On a driverless stacker the body cover is notched round the tiller, and fingers or dropped screws could reach the steering gears through that notch. Design the barrier between them. Take the tiller's vertical axis as origin, x to the right and y forward, heights from the steel deck. The ring gear's axis is at (-225, 127); its teeth reach 122.5 mm out and 20 mm up. A lug on the tiller sweeps a radius of 57.3 mm. The open side to be closed runs from about (-160, -20) past (-54, 88) to (60, 88). Over its left part, as far as about x = -85, the sloping cover leaves only some 12 mm above the deck. The barrier sees no load but a hand's push. One per truck, 150 a year, indoors.

A strip standing on edge is enough, since it only has to stop a hand. I cut it from 3.04 mild steel and weld it to the deck. One 45° bend with an inner radius of 4 takes it round the corner, and also lets it stand by itself while it is tacked.

The slanting leg passes the ring gear with about 24 mm to the teeth. The straight leg stays some 29 mm from the tiller's lug.

The full height is 27, which is 7 over the gear. That height doesn't fit under the cover, so the first 108 mm of the slanting leg are only 11 high, and the edge then climbs to 27 over the next 36. Where the strip is low, the cover itself closes the rest of the opening.

CAD program (CadQuery, mm):

```python
"""Gear guard. Stands on the drive plate between the cover's tiller notch and the steering gears.
Drawn in the truck's x and y, where the tiller's axis is at (0, -712); z = 0 is the top of the drive plate, which is the deck."""

import math
import cadquery as cq

T3 = 3.04
UP = cq.Vector(0, 0, 1)
HEIGHT = 27

corner, length = cq.Vector(-54, -624), 152
along = cq.Vector(math.cos(math.radians(45)), math.sin(math.radians(45)))
start = corner - along * length
end = cq.Vector(60, corner.y)

# from the middle of the sheet to its upper left face: at the start, at the fold and at the end
across = UP.cross(along) * (T3 / 2)
miter = cq.Vector(-T3 / 2 * math.tan(math.radians(45 / 2)), T3 / 2)
up = cq.Vector(0, T3 / 2)
outer, inner = corner + miter, corner - miter

guard = (
    cq.Workplane("XY")
    .polyline([start + across, outer, end + up, end - up, inner, start - across])
    .close()
    .extrude(HEIGHT)
)
# the fold, with an inner radius of 4
guard = guard.edges(cq.selectors.NearestToPointSelector((inner.x, inner.y, HEIGHT / 2))).fillet(4)
guard = guard.edges(cq.selectors.NearestToPointSelector((outer.x, outer.y, HEIGHT / 2))).fillet(4 + T3)

relief = (
    cq.Workplane(cq.Plane(origin=start, xDir=along, normal=along.cross(UP)))
    .polyline([(-5, 11), (108, 11), (144, 27), (144, 30), (-5, 30)])
    .close()
    .extrude(T3, both=True)
)

result = guard.cut(relief)
```
